One shaft carries a motor's rotor, its fan and a water pump's impeller; 20,000 a year. Along the axis from the motor's front joint, pump side positive, sit 25 mm bore bearings at 6 to 21 and -158 to -143, 24 mm lip seals at 25 to 32 and -167 to -160, and a rotor stack, 31 mm bore, from -113.25 to -28.75. A 20 mm bore fan with a flat 8.5 mm from its centre lies from -193 to -173. The pump's 18 mm seal starts at 62 and works at 37.5 mm long. The 18 mm bore impeller has a 6 mm key ending at 123, and an M16 nut clamps it with 6.3 kN that the seal can't bear. The tip lies at 147. Torque peaks at 20 N m, thrust is 500 N toward the pump, and water wets the pump end.

Water and rubbing seals call for a hardenable stainless steel, 420, turned from both ends, with ground seats for bearings, seals and impeller. The diameters step up from each end to a 34 mm collar, against which the rotor stack stops. The stack's seat is 31.09 mm, for a shrink fit.

Bearing journals are 25.012 mm, and the shoulder behind the drive bearing passes on the thrust. A groove at 21 mm takes a ring that holds the bearing from the other side.

Since seal and impeller share an 18 mm bore, no shoulder can part them. A 17 x 1.3 mm groove at 99.5 mm takes a retaining ring, which bears the nut's clamp and sets the seal's length. At 20 N m its section sees 21 MPa. The keyway is 20 long and 3.5 deep, and a 13 mm relief ends the thread.

At the rear, a flat drives the fan, and a ring groove leaves it 0.2 mm of play.

The model, in CadQuery:

```python
"""Shaft."""

import cadquery as cq

HOUSING_L = 142
BEARING_BORE = 25
BEARING_W = 15
FRONT_BEARING_Z = 6
REAR_BEARING_Z = -158
SEAL_BORE = 24
FRONT_SEAL_Z = 25
JOURNAL_GROOVE = (23.9, 1.3)
FAN_GROOVE = (19, 1.3)
SHEET_T, SHEETS, STACK_Z = 0.5, 169, -HOUSING_L / 2
STACK_L = SHEET_T * SHEETS
STACK_BACK, STACK_FRONT = STACK_Z - STACK_L / 2, STACK_Z + STACK_L / 2
SHAFT_D = 18
SHOULDER_Z = 62
THREAD_Z = 127
TIP_Z = 147
THREAD_D = 16
RELIEF_D = 13
RELIEF_L = 4
KEY_W, KEY_DEPTH, KEY_END = 6, 3.5, 123  # keyway for a DIN 6885 A 6 x 6 key
KEY_L, ROTOR_SEAT_D, ROTOR_TIGHT, STOP_D, STOP_L, JOURNAL_TIGHT = 20, 31, 0.09, 34, 5, 0.012
IMPELLER_GROOVE, PUMP_SEAL_L = (17, 1.3), 37.5
FAN_SEAT_D = 20
SHAFT_FLAT = 8.45
FAN_Z = -173
FAN_HUB_L = 20
FAN_PLAY = 0.2
SHAFT_BACK = -197


def section(*corners):
    """Half a section through the axis, with corners (r, z)."""
    return cq.Workplane("XZ").polyline(corners).close()


def groove(d, width, z, to_d):
    return section((d / 2, z), (to_d / 2, z), (to_d / 2, z + width), (d / 2, z + width))


JOURNAL_D = BEARING_BORE + JOURNAL_TIGHT
FAN_GROOVE_Z, JOURNAL_GROOVE_Z, IMPELLER_GROOVE_Z = FAN_Z - FAN_HUB_L - FAN_PLAY, FRONT_BEARING_Z + BEARING_W, SHOULDER_Z + PUMP_SEAL_L
FRONT_STEPS = [(THREAD_D, TIP_Z, 1.5), (SHAFT_D, THREAD_Z, 0.5), (SEAL_BORE, SHOULDER_Z, 1), (JOURNAL_D, FRONT_SEAL_Z - 0.5, 0.4),
               (ROTOR_SEAT_D + 1, FRONT_BEARING_Z, 0.5), (STOP_D, STACK_FRONT + STOP_L, 0.5)]
REAR_STEPS = [(FAN_SEAT_D - 0.04, SHAFT_BACK, 1), (SEAL_BORE, FAN_Z, 0.5), (JOURNAL_D, REAR_BEARING_Z - 1, 0.4),
              (ROTOR_SEAT_D - 0.2, REAR_BEARING_Z + BEARING_W, 0.3), (ROTOR_SEAT_D + ROTOR_TIGHT, STACK_BACK - 3, 0.14), (STOP_D, STACK_FRONT, 0.3)]
RELIEF = [(THREAD_D / 2, THREAD_Z + RELIEF_L + (THREAD_D - RELIEF_D) / 2), (RELIEF_D / 2, THREAD_Z + RELIEF_L), (RELIEF_D / 2, THREAD_Z)]


def stepped(steps, way):
    """The corners (r, z) of a row of chamfered steps."""
    corners, r = [], 0
    for d, z, chamfer in steps:
        if d / 2 - chamfer - r > 0.01:
            corners.append((r, z))
        corners += [(d / 2 - chamfer, z), (d / 2, z + way * chamfer)]
        r = d / 2
    return corners


shaft = section(*stepped(REAR_STEPS, 1), *stepped(FRONT_STEPS, -1)[::-1]).revolve(360, (0, 0, 0), (0, 1, 0))
shaft = shaft.cut(section(*RELIEF, (THREAD_D / 2, THREAD_Z)).revolve(360, (0, 0, 0), (0, 1, 0)))
for (d, width), z in ((IMPELLER_GROOVE, IMPELLER_GROOVE_Z), (JOURNAL_GROOVE, JOURNAL_GROOVE_Z), (FAN_GROOVE, FAN_GROOVE_Z - FAN_GROOVE[1])):
    shaft = shaft.cut(groove(d, width, z, STOP_D).revolve(360, (0, 0, 0), (0, 1, 0)))

keyway = (
    cq.Workplane("YZ", origin=(KEY_DEPTH - SHAFT_D / 2, 0, KEY_END - KEY_L / 2))
    .slot2D(KEY_L, KEY_W, 90)
    .extrude(-KEY_DEPTH)
)
flat = (
    cq.Workplane("XY")
    .box(FAN_SEAT_D, FAN_SEAT_D, FAN_Z - SHAFT_BACK, centered=(False, True, False))
    .translate((-SHAFT_FLAT - FAN_SEAT_D, 0, SHAFT_BACK))
)

result = shaft.cut(keyway).cut(flat)
```
